One 24 V lead has to feed two lamps on an underwater vehicle. Design the box in which it divides. The joint must stay dry at 150 m in salt water for the vehicle's life and is never opened.

Datum: the top of the vehicle's 3 mm aluminium floor, at the box's centre, with y aft. The floor has two 4.5 mm holes at x ±14, reached only from below.

All three leads have 5 mm polyurethane jackets. The feed arrives from aft at x 0, and the lamp leads leave to left and right at y -5; all lie at z 24. They meet in a terminal block, 14 x 12 mm in plan and 14 mm high, centred on y -5, with its wire entries 10 mm above its foot. Current is 1.1 A. We build 25 vehicles a year with one box each.

An empty box would have to hold 1.5 MPa. Filled with epoxy it has no air to crush, so it only needs to be a cup that holds the resin. I mill it from ABS, which the resin bonds to, and which needs no mould at 25 a year.

The box is 46 x 44 x 36 mm with 4 mm walls. The terminal block stands on a base 14 mm thick, which puts its entries level with the leads at z 24. That thickness also takes two blind M4 threads, 10 mm deep, for screws from below. They don't break through, so no water path leads to the joint.

Three 5.5 mm holes let the leads in with little gap for resin to leak while it sets. Filled to 1 mm below the rim, the resin covers the terminal block by 7 mm. The open top lets the assembler wire the block first and then pour.

CAD program (FreeCAD, mm):

```python
"""Splice box. Parts the lamp feed into two leads; it is filled with epoxy."""

import math
import FreeCAD as App
import Part
from FreeCAD import Vector

PITCH = {2: 0.4, 2.5: 0.45, 3: 0.5, 4: 0.7, 5: 0.8, 6: 1, 10: 1.5, 14: 2}
TAP_DRILL = {2: 1.6, 2.5: 2.05, 3: 2.5, 4: 3.3, 5: 4.2, 6: 5, 10: 8.5, 14: 12}
DRILL_POINT = 140
RUN_OUT = 3  # pitches of drilled hole under a blind thread
SPLICE_BOX = (46, 44, 36)
SPLICE_WALL = 4
SPLICE_BASE = 14
SPLICE_R = 5.5
SPLICE_HOLE_Z = 24
SPLICE_PITCH = 28
TERMINAL_Y = -5
LEAD_D = 5
SIDES = (-1, 1)
UP = Vector(0, 0, 1)
AFT = Vector(0, 1, 0)


def drilled_depth(d, depth):
    return depth + RUN_OUT * PITCH[d]


def tapped(d, depth, at, way):
    """The room of a blind thread, from at along way into the material."""
    core, deep = TAP_DRILL[d] / 2, drilled_depth(d, depth)
    thread = Part.makeCylinder(d / 2, depth, at, way)
    drill = Part.makeCylinder(core, deep - depth, at + way * depth, way)
    point = Part.makeCone(core, 0, core / math.tan(math.radians(DRILL_POINT / 2)), at + way * deep, way)
    return thread.multiFuse([drill, point])


def splice_block(z, inset=0):
    """A block with rounded upright edges, standing on height z."""
    length, width, height = SPLICE_BOX[0] - 2 * inset, SPLICE_BOX[1] - 2 * inset, SPLICE_BOX[2]
    block = Part.makeBox(length, width, height, Vector(-length / 2, -width / 2, z))
    upright = [e for e in block.Edges if abs(e.CenterOfMass.z - z - height / 2) < 1e-6]
    return block.makeFillet(SPLICE_R, upright)


SPLICE_ENTRIES = [(Vector(s * SPLICE_BOX[0] / 2, TERMINAL_Y, SPLICE_HOLE_Z), Vector(s, 0, 0)) for s in SIDES] + [(Vector(0, SPLICE_BOX[1] / 2, SPLICE_HOLE_Z), AFT)]
SPLICE_THREAD = 10
SPLICE_HOLE = LEAD_D + 0.5

box = splice_block(0)
box = box.cut(splice_block(SPLICE_BASE, SPLICE_WALL))
for at, way in SPLICE_ENTRIES:
    box = box.cut(Part.makeCylinder(SPLICE_HOLE / 2, SPLICE_WALL + 2, at, way * -1))
for s in SIDES:
    box = box.cut(tapped(4, SPLICE_THREAD, Vector(s * SPLICE_PITCH / 2, 0, 0), UP))

result = box.removeSplitter()
Part.show(result)
```
